A robot leg hangs from the shaft of a hip servo above it. This part closes the leg's box at the top and passes the servo's torque into it.

Positions are from the hip axis, in mm:
- Leg box: 18.7 wide, from 16 ahead to 21 behind. The walls are 3 thick and have tabs 6 wide that come up through this part: one in the middle of the front and rear walls, and two in each side wall, 5 ahead and 10 behind.
- Servo horn, under this part: hub 7 across, standing 3 above the arms. The arms point forward and back, with holes at 5.5, 7.5, 9.5, 11.5 and 13.5. The front arm is cut off at 12.5.
- Screws go in from above: 1.7 thread, 3.2 head.
- The servo's cap hangs 0.7 above, reaching 5.8 in front and 9.4 behind. The leg turns 45° each way.
- Torque: 0.18 N m at stall.
- 800 a year.

The horn's hub stands 3 mm above its arms, so 3 mm sheet brings it flush with the top. MDF cut by laser gives that, and the leg's tabs glue into it.

The hub passes through a 7.3 mm hole. The servo's cap decides where the two screws go. Behind the axis it reaches 9.4, so a 3.2 head needs the hole at 11.5, where it clears by 0.5. In front the arm ends at 12.5, and a hole at 11.5 would have only 0.4 mm of plastic beyond it, so I use the one at 9.5. The pair is 21 mm apart and takes 0.18 N m / 21 mm = 8.6 N a screw at stall.

The holes are 2.2, clear of the thread, so the screws bite in the horn and pull the sheet down onto it. Notches for the tabs are 6.1 long.

The part in build123d (millimetres):

```python
"""Leg top. The origin is the middle of its underside; the front is toward -y, and the hip axis is at y = -2.5."""

from build123d import *

SHEET = 3
GLUE_PLAY = 0.1  # a glued finger in its notch
SERVO_W = 12.2
SERVO_PLAY = 0.5  # the ankle servo in the window of the leg's rear wall
HORN_HUB_D = 7
HORN_HOLES = (5.5, 7.5, 9.5, 11.5, 13.5)
HIP_HORN_SCREWS = (-HORN_HOLES[3], HORN_HOLES[2])  # the rear one's head passes outside the servo's idler cap
HUB_HOLE = HORN_HUB_D + 0.3
HORN_CLEAR = 2.2
HIP_Y = 2
LEG_W = SERVO_W + SERVO_PLAY + 2 * SHEET
LEG_D = 37  # the whole ankle servo, spline and all, passes up between front and rear
LEG_NOSE = 16  # from the hip axis to the leg's front
LEG_TAB, LEG_SIDE_TAB_Y = 6, 7.5
LEG_FRONT_Y = HIP_Y - LEG_NOSE
LEG_Y = LEG_FRONT_Y + LEG_D / 2

with BuildPart() as top:
    with BuildSketch():
        Rectangle(LEG_W, LEG_D)
        with GridLocations(0, LEG_D - SHEET, 1, 2):
            Rectangle(LEG_TAB + GLUE_PLAY, SHEET, mode=Mode.SUBTRACT)
        with GridLocations(LEG_W - SHEET, 2 * LEG_SIDE_TAB_Y, 2, 2):
            Rectangle(SHEET, LEG_TAB + GLUE_PLAY, mode=Mode.SUBTRACT)
    extrude(amount=SHEET)
    with Locations((0, HIP_Y - LEG_Y)):
        Hole(HUB_HOLE / 2)
        with Locations(*[(0, -x) for x in HIP_HORN_SCREWS]):
            Hole(HORN_CLEAR / 2)

result = top.part
```
